- Three of these, stacked, carry the drive from an engine's flywheel to an alternator's hub.
- Flywheel, to SAE J620 size 14: a recess 466.7 mm across, with eight M12 screws on a 438.15 mm circle.
- Hub: a spigot 123.9 mm across and eight M16 screws on a 180 mm circle. The discs are clamped there between faces 216 mm across.
- Both screw patterns stand astride the same centre line.
- Torque: 2,480 N·m for the stack, at 1,500 rpm.
- The stack must be stiff in twist and much softer in bending than a solid plate of its thickness.
- Dry, warm air.
- 450 a year.

Twist loads a flat disc in its own plane, where even thin sheet is strong. At the edge of the hub clamp the three discs see 2,480,000 / (2π × 108² × 4.5) = 7.5 MPa in shear.

Bending stiffness goes with the cube of thickness. Three discs of 1.5 mm have a ninth of that of one 4.5 mm plate, so each is 1.5 mm spring steel, which also stands repeated flexing.

The outside is 466.6 mm, 0.1 mm under the recess, and centres the disc in the flywheel. The 124 mm bore does the same on the hub's spigot. The screws therefore only clamp, and their holes can be clearance holes: 13.5 mm for M12 and 16.5 mm for M16.

A laser cuts the whole outline and all holes in one setting, which keeps both circles concentric. Blackening protects the faces without adding a soft layer under the screws.

The model, in build123d:

```python
"""Coupling disc."""

from math import cos, radians, sin
from build123d import *

CLEAR = {4: 4.5, 5: 5.5, 6: 6.6, 8: 9, 10: 11, 12: 13.5, 16: 18}  # clearance hole for each thread
SAE14_RECESS = 466.7
SAE14_CIRCLE = 438.15
SPIGOT_PLAY = 0.1
DISC_T = 1.5
DISC_BORE = 124
HUB_CIRCLE = 180
ADD, CUT = Mode.ADD, Mode.SUBTRACT
X, Y, Z = Vector(1, 0, 0), Vector(0, 1, 0), Vector(0, 0, 1)
WAY = {"X": X, "Y": Y, "Z": Z}


def polar(radius, angle, middle=(0, 0)):
    return (middle[0] + radius * cos(radians(angle)), middle[1] + radius * sin(radians(angle)))


def bolt_circle(count, circle, middle=(0, 0)):
    """Points astride the centre line."""
    return [polar(circle / 2, (k + 0.5) * 360 / count, middle) for k in range(count)]


def across(axis, at):
    return {"X": Plane.YZ.offset(at), "Y": Plane.XZ.offset(-at), "Z": Plane.XY.offset(at)}[axis]


def pull(sketch, axis, span, mode=ADD):
    extrude(sketch, amount=span[1] - span[0], dir=WAY[axis], mode=mode)


def bosses(axis, span, d, centres=((0, 0),), bore=0, mode=ADD):
    with BuildSketch(across(axis, span[0])) as sketch:
        with Locations(*centres):
            Circle(d / 2)
            if bore:
                Circle(bore / 2, mode=CUT)
    pull(sketch.sketch, axis, span, mode)


def holes(axis, span, d, centres=((0, 0),)):
    bosses(axis, span, d, centres, mode=CUT)


SAE14_BOLTS = bolt_circle(8, SAE14_CIRCLE)
HUB_BOLTS = bolt_circle(8, HUB_CIRCLE)

with BuildPart() as part:
    bosses("X", (0, DISC_T), SAE14_RECESS - SPIGOT_PLAY, bore=DISC_BORE)  # SAE J620 disc 14
    holes("X", (0, DISC_T), CLEAR[12], SAE14_BOLTS)
    holes("X", (0, DISC_T), 16.5, HUB_BOLTS)

result = part.part
```
